A motor's rotor is built from two magnet packs on one shaft, turned 7.5° against each other. This part goes between them: it keeps their magnetic fields apart and steadies the rods that tie the poles.

From the axis: the shaft is 18.03 mm. Eight rods of 4 mm run through on a 44 mm circle, the first at 22.5°. On the same angles, on a 35.8 mm circle, each pack's last sheet has pips 1.22 mm across that stand out by 0.25 mm towards this part, from both sides. The packs are 59.3 mm across and turn in a 60 mm bore. The gap between them may be 2 mm at most, and all of it is lost to torque.

At 4,000 rpm each rod presses outwards with up to about 250 N. Quantity: 10,000 a year.

A magnetic disc would touch north and south poles alike and short each pole to its neighbours, so this is 304 stainless, stamped from 1 mm strip.

One millimetre is enough. The two facing pips take 0.25 mm each and still leave 0.5 mm between them. A rod's 250 N bears on 4 x 1 mm, which is 63 MPa. Anything thicker only costs active length.

The pips get through holes of 1.6 mm, so the packs lie flat on the disc. The rod holes are 4.1 mm and the bore is 18.1 mm: the disc slides down over shaft and rods during stacking. Between each rod hole and its pip hole 1.25 mm remains, more than the sheet's thickness, which the punches need.

The outside is 58 mm, 0.65 mm below the packs' surface, so the disc never sets the air gap.

The part in build123d (millimetres):

```python
"""Middle disc. Parts the two packs, holds the rods in, and takes the half-shears of both."""

from math import cos, radians, sin
from build123d import *

LOCK_RELIEF = 1.6
POLES = 8
ROTOR_LOCK_R = 17.9
ROD_D = 4
ROD_R = 22
ROD_PLAY = 0.1
MIDDLE_D, MIDDLE_BORE, MIDDLE_T = 58, 18.1, 1


def polar(r, angle):
    return r * cos(radians(angle)), r * sin(radians(angle))


def circle_of(r, count, first=0):
    return [polar(r, first + 360 * k / count) for k in range(count)]


def level(z):
    return Plane.XY.offset(z)


def annulus(outside, bore, z=0):
    with BuildSketch(level(z)) as face:
        Circle(outside / 2)
        Circle(bore / 2, mode=Mode.SUBTRACT)
    return face.sketch


ROD_ANGLE = 180 / POLES
ROTOR_LOCKS = circle_of(ROTOR_LOCK_R, POLES, ROD_ANGLE)

with BuildPart() as disc:
    extrude(annulus(MIDDLE_D, MIDDLE_BORE), MIDDLE_T)
    with PolarLocations(ROD_R, POLES, ROD_ANGLE):
        Hole((ROD_D + ROD_PLAY) / 2)
    with Locations(*ROTOR_LOCKS):
        Hole(LOCK_RELIEF / 2)

result = disc.part
```
